- One of two opposed fingers that enter the eye of a DIN 580 M24 eye bolt and spread to hold it.
- Datum: the middle of the jaw's face; x points outward, the way the jaw spreads.
- Jaw: 30 mm along x, 22 mm across, with two M4 threads at x = ±11, 7 mm deep; cap screw heads 7 mm across.
- Eye when gripped: parallel to the jaw's face, its centre at x = −24, 54 mm above the face; 50 mm inside, 90 mm outside, round bar of 20 mm.
- To enter or leave the eye, each jaw moves 8 mm inward.
- Push: 200 N outward on each finger.
- The bolt must neither tilt nor slip off.
- 800 a year; oily parts.

A flat blade on a foot fits the eye and the jaw. It is 8 mm thick and 16 wide, and ends 65 mm above the jaw. With the jaws moved in, its outer corners lie 21.5 mm from the eye's centre, which leaves 3.5 mm to enter.

The outer face has a groove with the ring's own curve, 3 mm deep in the middle. It cradles the bar over the full 16 mm, so the bolt can't tilt, and the 3 to 4 mm of blade beyond it stop the bolt from slipping off. The tip is bevelled 1.5 mm to find its way in.

The root is the weak place: 200 × 43.5 / 171 = 51 MPa where the fillet begins, and more in the notch. Its radius is 3.5 mm, the largest that clears the screw heads. I mill the finger from 7075-T6 flat bar, which has ample strength left for knocks. The foot is 7 mm thick, so M4 × 12 screws hold in 5 mm of jaw.

The part in build123d (millimetres):

```python
"""Finger. The groove cradles the eye of a DIN 580 M24 over the blade's width, so that it can neither tilt nor slip off."""

from dataclasses import dataclass
from build123d import *

def grid(xs, ys):
    return [(x, y) for x in xs for y in ys]


PITCH = {2.5: 0.45, 3: 0.5, 4: 0.7, 5: 0.8, 6: 1, 8: 1.25}
TAP_DRILL = {2.5: 2.05, 3: 2.5, 4: 3.3, 5: 4.2, 6: 5, 8: 6.8}
CLEARANCE = {2.5: 2.9, 3: 3.4, 4: 4.5, 5: 5.5, 6: 6.6, 8: 9}
SPOOL_END = 68
GRIPPER_PLATE, GRIPPER = (76, 64, 14), (68, 60, 90)
GRIPPER_Z = SPOOL_END + GRIPPER_PLATE[2]
GRIPPER_END = GRIPPER_Z + GRIPPER[2]
JAW = (30, 22, 8)
JAW_X = 20
FINGER, FINGER_X, FINGER_ROOT, FINGER_TIP = (8, 16, 65), 4, 3.5, 1.5  # the blade, how far the middle of the jaw's face lies outside that of its slide (JAW_X), the root radius and the lead-in
FINGER_FOOT, FINGER_SCREWS = 7, grid((-11, 11), (0,))
EYE_OUT = 90
EYE_IN = 50
EYE_Z = 234
EYE_RING = ((EYE_OUT + EYE_IN) / 4, (EYE_OUT - EYE_IN) / 4)


def turned(*outline, on=Plane.XY):
    """An outline of (radius, height) revolved about the normal of a plane; a third number rounds that corner."""
    with BuildPart() as body:
        with BuildSketch(Plane(on.origin, on.x_dir, -on.y_dir)) as half:
            with BuildLine():
                Polyline([p[:2] for p in outline], close=True)
            make_face()
            for r, z, radius in (p for p in outline if len(p) > 2):
                fillet(half.vertices().sort_by_distance((r, z, 0))[0], radius)
        revolve(axis=Axis(on.origin, on.z_dir))
    return body.part


def below(z):
    return Plane((0, 0, z), x_dir=(1, 0, 0), z_dir=(0, 0, -1))


@dataclass
class Holes:
    """Like holes in one face. A blind thread is drilled two pitches deeper than it is tapped."""

    on: Plane
    points: list
    d: float
    depth: float
    tapped: bool = False
    through: bool = False
    sink: tuple = ()  # a counterbore's diameter and depth
    reamed: bool = False


def drill(*groups):
    """Cuts holes in the part that is being built."""
    tools = []
    for h in groups:
        steps = [(h.sink[0] / 2, h.sink[1])] if h.sink else []
        steps.append((h.d / 2, h.depth))
        if h.tapped and not h.through:
            steps.append((TAP_DRILL[h.d] / 2, h.depth + 2 * PITCH[h.d]))
        tops = [0, *(depth for _, depth in steps)]
        tool = turned((0, 0), *[(r, -z) for (r, depth), top in zip(steps, tops) for z in (top, depth)], (0, -tops[-1]))
        tools += [h.on.location * Pos(x, y) * tool for x, y in h.points]
    add(tools, mode=Mode.SUBTRACT)


FINGER_HOLES = Holes(below(0), FINGER_SCREWS, CLEARANCE[4], FINGER_FOOT, through=True)
FINGER_EYE = (-JAW_X - FINGER_X, 0, EYE_Z - GRIPPER_END - JAW[2])


def finger_outline():
    (thick, _, length), foot, c = FINGER, JAW[0] / 2, FINGER_TIP
    side = [(foot, 0), (foot, FINGER_FOOT), (thick / 2, FINGER_FOOT), (thick / 2, length - c), (thick / 2 - c, length)]
    with BuildSketch() as outline:
        Polygon(*side, *[(-x, z) for x, z in side[::-1]], align=None)
        fillet(outline.vertices().sort_by_distance((0, FINGER_FOOT, 0))[:2], FINGER_ROOT)
    return outline.face()


with BuildPart() as finger:
    with BuildSketch(Plane.XZ):
        add(finger_outline())
    extrude(amount=FINGER[1] / 2, both=True)
    with Locations(FINGER_EYE):
        Torus(*EYE_RING, rotation=(0, 0, 180), mode=Mode.SUBTRACT)
    drill(FINGER_HOLES)

result = finger.part
```
